- Supports a thin carbon arm tube from inside, where a split collar pinches it from outside.
- Arm: 95 mm outside, 92 mm bore.
- Datum: the middle of the pinched length, which is 110 mm long. The support is centred 8 mm toward the arm's root. There the arm has a 3 mm hole in each side for injecting glue.
- Two M5 screws close the collar, 30 mm to either side of the datum, with about 12 kN together.
- Two tubes of a ring brace end on the collar's sides. Lift compresses them, so that they squeeze the collar and the arm at the support's middle.
- It has to travel some 0.9 m down the tube from the root to its place.
- Motor cables pass through the middle, within a 40 mm circle.
- Need: 160 a year. It stays in for the arm's life, in damp air and vibration.

A ring inside the tube stops the wall from being crushed. It is turned from thick 6061-T6 tube, 126 mm long with an 86 mm bore, which leaves ample room for the cables.

Centred on the glue holes, the ring needs its 126 mm to reach under the whole pinched length. One of 48 mm would end 16 mm outboard of the datum, 14 mm short of the outer screw, which would squeeze bare 1.5 mm wall with some 6 kN. The groove has to reach under that screw too: the dry lands stand clear of the wall, and only epoxy passes the outer screw's squeeze on to the ring.

Glue spread on beforehand would be wiped off along 0.9 m of tube, so the ring goes in dry and is bonded in place. Its outside is 91.7 mm, 0.15 mm clear of the bore all round. A groove 110 mm wide, 91 mm in diameter, lies under the two glue holes. Epoxy pumped in at one fills the 0.5 mm gap and shows at the other. The 8 mm lands at the ends centre the ring and hold the glue back.

If the ring took the whole pinch alone, 12 kN over its 319 mm2 section would be about 38 MPa, roughly a seventh of yield. That leaves out the brace tubes' squeeze, which bends the ring; its force must be worked out, and the ring's wall checked for it, before the ring is made. Edges have 1 mm chamfers so that they slide without scraping the laminate. The tube's inner glass ply keeps the aluminium off the carbon.

The model, in CadQuery:

```python
"""Node insert. Its axis is z, and z = 0 is its own middle, 8 mm nearer the arm's root than the middle of the pinched length."""

import cadquery as cq

ARM_D = 95
ARM_WALL = 1.5
NODE_INSERT_L = 126  # reaches the outer end of the pinched length, 55 from that length's middle
NODE_INSERT_BORE = 86
NODE_INSERT_GROOVE = (91, 110)  # its epoxy backs the wall under both screws
ARM_BORE = ARM_D - 2 * ARM_WALL


def ring(d, bore, length):
    return cq.Workplane("XY", origin=(0, 0, -length / 2)).circle(d / 2).circle(bore / 2).extrude(length)


SPIGOT_D = ARM_BORE - 0.3


def make_node_insert():
    """A rod with a stop carries it in dry. Epoxy is then pumped round its groove, from one hole in the arm's side to the other."""
    groove_d, groove_l = NODE_INSERT_GROOVE
    return (
        ring(SPIGOT_D, NODE_INSERT_BORE, NODE_INSERT_L)
        .faces("|Z")
        .edges()
        .chamfer(1)
        .cut(ring(ARM_BORE, groove_d, groove_l))
    )


result = make_node_insert()
```
